One fastener holds a servo saver together: it keeps the spring down, guides the arm and limits its lift. All heights are above the end face of the steel output shaft.

1. Shaft: M2.5 thread, 5.5 mm deep.
2. Arm: plastic, bore 3.12 mm, with the spring standing on its floor at 2.7. It turns on the fastener and may lift 1.2 mm, no more.
3. Spring: 6.5 mm outside, 4.1 inside, 7.9 long when fitted; 59 N, rising to 113 N.
4. The arm pushes sideways with 47 N.
5. The car's body shell is 18 mm up.
6. Hobbyists remove it with a cross screwdriver.
7. 200,000 a year, outdoors.

The spring's fitted length sets the collar at 2.7 + 7.9 = 10.6 mm, so the shoulder is 10.6 mm long and seats on the steel shaft. The spring force then depends on the screw's length and not on how hard it is tightened.

The lower shank is 3.0 mm across, for the arm. The upper 6.7 mm is 3.8 mm across: it guides the spring, and its step meets the arm's floor after 1.2 mm. The collar is 6.5 mm across, as wide as the spring.

An undercut of 2.0 mm lets the shoulder seat fully. At worst the arm pushes 3.9 mm above it: 47 × 3.9 = 183 N·mm, or about 230 MPa in the undercut, and the spring's pull adds 36. Bolt steel hardened to class 8.8 yields at 640. Cold heading with a rolled thread makes the stepped form without waste at this volume.

The model, in build123d:

```python
"""Saver screw, thread down. Its origin is under the collar, 10.6 mm above the shaft's end face.

SPLINE_TOP (the shaft's end) and SAVER_Z (the saver's foot) are heights above the servo's underside.
COLLAR_Z, SEAT_Z and SOCKET_DEPTH are measured up from the saver's foot, 1.9 mm below the shaft's end.
"""

from build123d import *

SPLINE_TOP = 41.6
THREAD_D = 2.5
THREAD_PITCH = 0.45
SAVER_Z = 39.7
LIFT = 1.2
SOCKET_DEPTH = SPLINE_TOP - SAVER_Z
COLLAR_Z = 12.5
SEAT_Z = 4.6
SPRING_L = COLLAR_Z - SEAT_Z
SAVER_COLLAR_D, SAVER_HEAD_D, SAVER_HEAD_H, COLLAR_T = 6.5, 4.6, 1.6, 0.5
RECESS_L, RECESS_W, RECESS_DEPTH = 2.6, 0.6, 1.2  # cross recess
STEP_D = 3.8
STEP_L = SPRING_L - LIFT
SHOULDER_D = 3
SHOULDER_L = COLLAR_Z - SOCKET_DEPTH
SAVER_SCREW_L, UNDERCUT_D = SHOULDER_L + 4.5, 2  # the undercut lets the shoulder seat on the shaft's end


def level(z):
    return Plane.XY.offset(z)


def saver_screw_section(rolled=True):
    """Half the screw's section from the tip to the crown, after or before its thread and undercut are rolled."""
    blank, tip, run_out = (THREAD_D - 0.65 * THREAD_PITCH) / 2, -SAVER_SCREW_L, -SHOULDER_L - THREAD_PITCH
    if rolled:
        end = [(THREAD_D / 2, tip + THREAD_PITCH), (THREAD_D / 2, run_out), (UNDERCUT_D / 2, run_out), (UNDERCUT_D / 2, -SHOULDER_L)]
    else:
        end = [(blank, tip + THREAD_PITCH), (blank, -SHOULDER_L)]
    crown, rim = (SAVER_HEAD_D / 2, SAVER_HEAD_H), (SAVER_COLLAR_D / 2, COLLAR_T)
    with BuildSketch() as section:
        Polygon((0, tip), (blank - 0.2, tip), *end, (SHOULDER_D / 2, -SHOULDER_L), (SHOULDER_D / 2, -STEP_L), (STEP_D / 2, -STEP_L),
                (STEP_D / 2, 0), (SAVER_COLLAR_D / 2, 0), rim, (SAVER_HEAD_D / 2, COLLAR_T), crown, (0, SAVER_HEAD_H), align=None)
        for corner, radius in ((crown, 0.6 * SAVER_HEAD_H), (rim, COLLAR_T / 2), ((STEP_D / 2, 0), 0.2)):
            fillet(section.vertices().sort_by_distance(corner)[0], radius)
    return section.sketch


def recess():
    with BuildSketch(level(SAVER_HEAD_H)) as cross:
        Rectangle(RECESS_L, RECESS_W)
        Rectangle(RECESS_W, RECESS_L)
    return cross.sketch


with BuildPart() as screw:
    with BuildSketch(Plane.XZ):
        add(saver_screw_section())
    revolve(axis=Axis.Z)
    extrude(recess(), -RECESS_DEPTH, mode=Mode.SUBTRACT)

result = screw.part
```
